- Lead screw of a needle slide that must move in steps far below 1 µm. Six in each instrument: 240 a year.
- Datum: the shoulder against the bearings; + toward the motor.
- +0 to +8: two ball bearings, 4 mm bore, clamped on the shoulder by an M4 lock nut, 2 high.
- From +12.5: a coupling with a 3 mm bore, its set screw at +15.5 and its middle at +19. The shaft must end before the middle.
- Bronze nut, M6 × 0.5, running from −0.5 to −42.
- From −42.5 a fixed sleeve with a 6.8 mm bore surrounds the screw, up to an open end at −73.
- The screw must be held from that open end while the lock nut is tightened.
- Motor torque 0.06 N m; thrust up to 90 N.
- No lubrication on site for years; lab air.

With 200 steps a turn, the 0.5 mm lead gives 2.5 µm a full step, which microstepping divides further. So fine a thread also holds the slide without current.

The thread is 69 mm long, though the nut uses only 42. The rest brings the free end to 4 mm short of the sleeve's open end, where a key finds it. A 3 mm hexagon socket, 4 mm deep, takes that key and leaves about 1 mm of wall under the thread.

Toward the motor come the 4 mm journal, M4 from 7.5 to 12 mm, and a 3 mm tip that ends at 18, 1 mm short of the coupling's middle. The tip is the weakest section: 0.06 N m gives 11 MPa there.

Stainless 303 turns cleanly and runs well in bronze. The journal is turned first. The thread is then cut with the screw held by that journal and, at its free end, by a lathe centre in the cone of the socket's pilot hole, which is drilled beforehand, so both run true. On the journal alone, 20 N from the tool would push the free end aside by about 0.2 mm. The socket is broached last.

The model, in build123d:

```python
"""Arm screw."""

import math
from types import SimpleNamespace as Sizes
from build123d import *

LEAD_IN = 0.3
TIGHT = 0.02
NEMA11 = Sizes(side=28, length=32, holes=23, screw=2.5, deep=2.5, corner=2.5, shaft=20, flat=0)
FINE = Sizes(name="Small", journal=4, outer=9, width=4, flange=(10.3, 1), wall=5.9, nut=(7, 2), pitch=0.7, thread=(7.5, 12), tip=(3, 6), coupling=(13, 13), face=29, motor=NEMA11, key=3)
TAIL = Sizes(depth=4, pilot=0.1, run_out=1.5, mouth=0.8)  # the hexagon socket in each screw's free end; its pilot and mouth are this much over the key
ARM_SCREW = Sizes(d=6, lead=0.5, length=69, nut=9, body=8, collar=(11, 1.5))  # a micrometer thread: 2.5 um a full step
Z = Vector(0, 0, 1)
CUT = Mode.SUBTRACT


def facing(at, way, across=None):
    """The place at a point whose z axis runs along the way."""
    return Plane(origin=at, z_dir=way, x_dir=across).location


def outline(points, plane=Plane.XY, radii=None):
    """A closed sketch through corner points; radii rounds the corners that it lists by number."""
    with BuildSketch(plane) as sketch:
        with BuildLine():
            Polyline(*points, close=True)
        make_face()
        for k, radius in (radii or {}).items():
            fillet(sketch.vertices().sort_by_distance((*points[k], 0))[0], radius)
    return sketch.sketch


def turned(points, mode=Mode.ADD):
    """Revolves a profile of (radius, z) about the z axis."""
    revolve(outline(points, Plane.XZ), Axis.Z, mode=mode)


def shaped_hole(profile, spots, way):
    with BuildPart() as cutter:
        turned([(0, 0), *profile, (0, profile[-1][1])])
    with Locations(*[facing(spot, way) for spot in spots]):
        add(cutter.part, mode=CUT)


def screw_profile(drive, d, length):
    """A screw's thread below z = 0; above it the journal, the lock nut's thread and the coupling's seat."""
    tip, end = (drive.tip[0] - TIGHT) / 2, drive.thread[1] + drive.tip[1]
    journal = drive.journal / 2
    return [(0, -length), (d / 2 - 0.6, -length), (d / 2, 0.6 - length), (d / 2, 0), (journal, 0), (journal, drive.thread[1] - LEAD_IN), (journal - LEAD_IN, drive.thread[1]),
            (tip, drive.thread[1]), (tip, end - LEAD_IN), (tip - LEAD_IN, end), (0, end)]


def tail_socket(drive, length):
    """A key in the screw's free end holds it while its lock nut is tightened. The mouth is the cone for the lathe's centre."""
    pilot, mouth = (drive.key + TAIL.pilot) / 2, (drive.key + TAIL.mouth) / 2
    shaped_hole([(mouth, 0), (pilot, (mouth - pilot) / math.tan(math.radians(30))), (pilot, TAIL.depth + TAIL.run_out)], [(0, 0, -length)], Z)
    hexagon(drive.key, (-length, TAIL.depth - length), CUT)


def hexagon(across_flats, z, mode=Mode.ADD):
    with BuildSketch(Plane.XY.offset(z[0])) as shape:
        RegularPolygon(across_flats / 2, 6, major_radius=False)
    extrude(shape.sketch, z[1] - z[0], dir=Z, mode=mode)


with BuildPart() as screw:
    turned(screw_profile(FINE, ARM_SCREW.d, ARM_SCREW.length))
    tail_socket(FINE, ARM_SCREW.length)

result = screw.part
```
